A 500 W motor needs about 1.5 l/s of air drawn in round its front bearing and pushed rearward past the armature. This part turns with the shaft at 2,500 rpm, in either direction. Distances run forward from the shaft's collar.

- Shaft seat: 20.07 mm diameter, from 0 to 11.5 mm; collar 22 mm. The part goes on from the front after winding and must hold without a key up to 140 °C.
- Front bearing's fixed housing: 45 mm across, its end at 11.5 mm. Air arrives in a 6 mm wide arc round it.
- Fixed pocket round the part: 84 mm across, floor at 20.5 mm.
- Winding behind: a ring from 32 to 77 mm across, reaching 7 mm forward of the collar.
- The rotor is balanced with this part on it.
- 40 a year.

Because the motor reverses, the blades are straight and radial: twelve, each 2.5 mm thick and 9.5 mm high. They run from 54 to 80 mm diameter, which leaves a 4.5 mm gap round the bearing housing for incoming air and 2 mm to the pocket. Their tips stay 1 mm off its floor.

A 1.5 mm disc carries them, 1.5 mm in front of the winding. The 27 mm hub reaches back inside the winding to the collar, which gives 10 mm of seat without lengthening the motor.

Aluminium keeps it light, and 40 a year would not pay for a mould. It is turned from bar with a plain ring, and the blades are milled from that ring.

The 20 mm bore is shrunk onto the 20.07 mm seat. Warming both by 120 K opens the aluminium by about 20 × 120 × 12e-6 = 0.03 mm more than the steel, so about 0.04 mm of grip remains at 140 °C.

The part in build123d (millimetres):

```python
"""Fan.

z = 0 is at the blades' tips, and z runs rearward: the shaft's collar is at z = 19.5.
"""

from build123d import *

LEAD_IN = 0.5
FAN_D, FAN_BORE, FAN_HUB_D, FAN_HUB_L, FAN_DISC_T = 80, 20, 27, 10, 1.5
BLADES, BLADE_T, BLADE_H, BLADE_ROOT_D = 12, 2.5, 9.5, 54  # radial, for both ways of turning


def contour(*steps):
    """The (diameter, z) corners of a stepped outside or bore.

    Each step is (diameter, from z, to z), then its chamfers at the low and the high end;
    a bore's chamfers are negative.
    """
    corners = []
    for d, z0, z1, *breaks in steps:
        low, high = breaks or (0, 0)
        corners += [(d - 2 * low, z0), (d, z0 + abs(low))] if low else [(d, z0)]
        corners += [(d, z1 - abs(high)), (d - 2 * high, z1)] if high else [(d, z1)]
    return list(dict.fromkeys(corners))


def half_section(outside, inside):
    """What is revolved about z for a turned piece."""
    with BuildSketch(Plane.XZ) as section:
        with BuildLine():
            Polyline(*[(d / 2, z) for d, z in [*outside, *reversed(inside)]], close=True)
        make_face()
    return section.sketch


FAN_L = BLADE_H + FAN_HUB_L
FAN_BACK = contour((FAN_D, BLADE_H, BLADE_H + FAN_DISC_T), (FAN_HUB_D, BLADE_H + FAN_DISC_T, FAN_L, 0, LEAD_IN))
FAN_INSIDE = contour((FAN_BORE, BLADE_H, FAN_L, 0, -LEAD_IN))

with BuildPart() as fan:
    revolve(half_section(FAN_BACK, FAN_INSIDE), Axis.Z)
    with BuildSketch():
        with PolarLocations(FAN_D / 2, BLADES, start_angle=180 / BLADES):
            Rectangle(FAN_D - BLADE_ROOT_D + 2, BLADE_T)
        Circle(FAN_D / 2, mode=Mode.INTERSECT)
        Circle(BLADE_ROOT_D / 2, mode=Mode.SUBTRACT)
    extrude(amount=BLADE_H)

result = fan.part
```
